- Bearing for a flat door stay: one bush at the stay's pivot, one in its sliding slot.
- Datum: the flat seat that the bush stands on. Stacked on that seat round the bush: the stay, 2.5 mm stainless with an 8.3 mm hole or slot; a nylon washer 16 x 8.4 x 1.6 mm; a wave washer 16 x 8.4 mm, which gives the right friction when held to a 0.7 mm gap.
- An M4 screw passes through the bush and clamps it to the seat. Tightening the screw must not change the friction.
- Side load: up to 470 N from the stay.
- Dry running in damp air, by hand, a few times a day.
- Two per terminal, 120 a year.

Friction must come from the wave washer alone, so the screw has to clamp solid metal. The shank's length does that: 2.5 + 1.6 + 0.7 = 4.8 mm. However hard the screw is tightened, the washer keeps its 0.7 mm gap.

A flange, 16 mm across and 2 mm thick, covers the washers fully and closes the stack.

I choose phosphor bronze because it runs dry against the stainless stay without seizing and does not rust. The shank is 8 mm in diameter, 0.3 mm under the slot. The side load presses on it with 470 / (8 x 2.5) = 23.5 MPa, which is low for bronze at hand speed.

The bush is turned and drilled from bar in one chucking, parted off and faced on the flange. The bore is 4.5 mm for the M4 screw, leaving a 1.75 mm wall. A 0.3 mm chamfer at the foot helps it into the washers.

The part in build123d (millimetres):

```python
"""Stay bush."""

from build123d import *

CLEAR = {3: 3.4, 4: 4.5, 5: 5.5, 6: 6.6, 8: 9}  # clearance holes by thread
STAY_T = 2.5
NYLON_M8 = (16, 8.4, 1.6)
WAVE_GAP = 0.7
BUSH_D, BUSH_FLANGE_D, BUSH_FLANGE_T, BUSH_CHAMFER = 8, 16, 2, 0.3
BUSH_L = STAY_T + NYLON_M8[2] + WAVE_GAP
ON_BASE = (Align.CENTER, Align.CENTER, Align.MIN)

with BuildPart() as bush:
    Cylinder(BUSH_D / 2, BUSH_L, align=ON_BASE)
    with Locations((0, 0, BUSH_L)):
        Cylinder(BUSH_FLANGE_D / 2, BUSH_FLANGE_T, align=ON_BASE)
    chamfer(bush.edges().filter_by(GeomType.CIRCLE).group_by(Axis.Z)[0], BUSH_CHAMFER)
    Hole(CLEAR[4] / 2)

result = bush.part
```
